In a robot that tips parcels off a tray, this part holds one tray-hinge bearing and the housing of the crank that drives the tray, whose link pulls or pushes between them with 131 N, or about 945 N in a jam. Measured from the hinge axis (across, up), the crank axis is at (195.3, −18.1) mm, with a 29 mm housing nose and four M4 screws on a 35 mm circle, the first at −21°; 6 mm pins sit at (225.7, −15.7) and (98, −2), an M8 × 1 sensor at (224.2, −29.3), and the hinge bearing is 22 mm across. The chassis lies 85 mm below the hinge and offers M4 screws at −4, 77, 148 and 224 mm and 4 mm dowels at 10 and 210 mm; 2,000 a year.

If hinge and crank stood on separate brackets, the link's force would pass through the chassis and flex it. One upright plate keeps most of it within one piece.

It is 8 mm 6061 aluminium, laser cut. Both large seats are bored in one set-up, so their distance does not depend on the laser. The foot is then faced, tapped and reamed, and the pin holes follow in a jig. Eight millimetres leave 2 mm beside each M4 thread in the foot.

Two large windows take out weight. The rail above them carries the direct pull between hinge and crank. Its narrowest place is at the pin hole, where about 7.6 mm of height remains: 945 N / (7.6 × 8 mm²) is about 16 MPa.

Round eyes of 17 and 27 mm radius surround the hinge and crank seats. The hinge bearing is pressed in with 0.02 mm of interference, while the housing's nose slides into its seat and is held by its screws.

CAD program (FreeCAD, mm):

```python
"""Motor cheek. x runs across and y up; the hinge axis is at (-148, 104) and the foot stands on the chassis at y = 19. Hinge bearing and crank housing go in from the face at z = 0."""

import math
import FreeCAD as App
import Part
from FreeCAD import Vector


def polar(r, angle):
    return Vector(r * math.cos(math.radians(angle)), r * math.sin(math.radians(angle)), 0)


LEAD_IN, TIGHT = 0.4, 0.02  # chamfer of bores; interference of dowels, pins and the hinge bearing
TAP_DEPTH = 10.5
DRILL_DEPTH = 12.5
DOWEL_D = 4
DOWEL_DEPTH = 6
MOTOR_PCD = 35
CHASSIS_Z = 16
CHASSIS_T = 3
BASE_Z = CHASSIS_Z + CHASSIS_T
PIVOT, LUG_PIN, CRANK_R, LINK_L, LINK_ANGLE, PAST_CENTRE = Vector(-148, 104, 0), Vector(-84, 150, 0), 38, 184, -25, 4
CRANK_ANGLE, CRANK_PIN = LINK_ANGLE + PAST_CENTRE, LUG_PIN + polar(LINK_L, LINK_ANGLE)
CRANK_AT = CRANK_PIN - polar(CRANK_R, CRANK_ANGLE)
HOME_AT = CRANK_AT + polar(31, CRANK_ANGLE)
PLATE_T = 8
CHEEK_EYE_R = 17
CHEEK_MOTOR_R = 27
MOTOR_CHEEK = [(-162, BASE_Z), (86, BASE_Z), (86, 84), (58, 106), (-140, 110), (-162, 100)]
MOTOR_CHEEK_WINDOWS = [[(-146, 36), (-78, 36), (-78, 95), (-122, 95), (-146, 76)], [(-64, 36), (62, 36), (62, 54), (24, 54), (4, 76), (4, 93), (-64, 95)]]
MOTOR_CHEEK_SCREWS, MOTOR_CHEEK_DOWELS = (-152, -71, 0, 76), (-138, 62)
PIVOT_BEARING = (10, 22, 6)
CRANK_HUB_R = 13
CRANK_END_R = 9
HOUSING_NOSE_D = 29
HOUSING_HOLE = 4.3
STOP_D = 6
STOP_EYE_R = 8
FLANK = math.degrees(math.asin((CRANK_HUB_R - CRANK_END_R) / CRANK_R))  # the crank's taper
STOP_AT = CRANK_AT + polar(26, CRANK_ANGLE - FLANK) + polar(CRANK_HUB_R + STOP_D / 2, CRANK_ANGLE - FLANK + 90)
LINK_REST = Vector(-50, 102, 0)


def ring(diameter, count, start=0, at=Vector(0, 0, 0)):
    """Points evenly spaced on a circle."""
    return [at + polar(diameter / 2, start + 360 * k / count) for k in range(count)]


def turned(points):
    """A turned piece, from the radii and lengths of half its section."""
    corners = [Vector(r, 0, z) for r, z in points]
    section = Part.Face(Part.makePolygon(corners + corners[:1]))
    return section.revolve(Vector(0, 0, 0), Vector(0, 0, 1), 360)


def blind_hole(d, depth, core=None, core_depth=None):
    """A drilled hole from z = 0 downward, with its point; a tapped one runs on at its core size."""
    r, end = (core or d) / 2, core_depth or depth
    steps = [(d / 2, -depth), (r, -depth)] if core else []
    return turned([(0, 0), (d / 2, 0), *steps, (r, -end), (0, -end - r * math.tan(math.radians(20)))])


def reamed(d, thickness):
    """A reamed hole through a plate, with a lead-in at both ends."""
    r = d / 2
    return turned([(0, 0), (r + LEAD_IN, 0), (r, LEAD_IN), (r, thickness - LEAD_IN), (r + LEAD_IN, thickness), (0, thickness)])


def base_holes(level, screws, dowels=()):
    """Tapped and reamed holes in the face that stands on the chassis; the piece's y is up."""
    def up(hole, x, z):
        return hole.rotated(Vector(0, 0, 0), Vector(1, 0, 0), 90).translated(Vector(x, level, z))

    return [up(blind_hole(4, TAP_DEPTH, 3.3, DRILL_DEPTH), *p) for p in screws] + [up(blind_hole(DOWEL_D - TIGHT, DOWEL_DEPTH, 3.8, DOWEL_DEPTH + 1), *p) for p in dowels]


def prism(points):
    corners = [Vector(x, y, 0) for x, y in points]
    return Part.Face(Part.makePolygon(corners + corners[:1])).extrude(Vector(0, 0, PLATE_T))


def cheek_plate(outline, windows, eyes):
    plate = prism(outline).fuse([Part.makeCylinder(r, PLATE_T, at) for at, r in eyes]).removeSplitter()
    for corners in windows:
        window = prism(corners)
        upright = [e for e in window.Edges if e.BoundBox.ZLength > PLATE_T / 2]
        plate = plate.cut(window.makeFillet(5, upright))
    return plate


def seat(d, face):
    """A bored seat through a cheek, with its lead-in at z = face."""
    bore = Part.makeCylinder(d / 2, PLATE_T)
    lead_in = Part.makeCone(d / 2 + LEAD_IN, d / 2, LEAD_IN, Vector(0, 0, face), Vector(0, 0, -1 if face else 1))
    return bore.fuse(lead_in).removeSplitter()


TILT_SCREWS = ring(MOTOR_PCD, 4, CRANK_ANGLE, CRANK_AT)

cheek = cheek_plate(MOTOR_CHEEK, MOTOR_CHEEK_WINDOWS, [(PIVOT, CHEEK_EYE_R), (CRANK_AT, CHEEK_MOTOR_R), (STOP_AT, STOP_EYE_R)])
holes = [seat(PIVOT_BEARING[1] - TIGHT, 0).translated(PIVOT), seat(HOUSING_NOSE_D, 0).translated(CRANK_AT)]
holes += [reamed(STOP_D - TIGHT, PLATE_T).translated(at) for at in (STOP_AT, LINK_REST)]
holes += [Part.makeCylinder(HOUSING_HOLE / 2, PLATE_T, at) for at in TILT_SCREWS]
holes.append(Part.makeCylinder(4, PLATE_T, HOME_AT))  # M8 x 1
holes += base_holes(BASE_Z, [(y, PLATE_T / 2) for y in MOTOR_CHEEK_SCREWS], [(y, PLATE_T / 2) for y in MOTOR_CHEEK_DOWELS])

result = cheek.cut(holes)
Part.show(result)
```
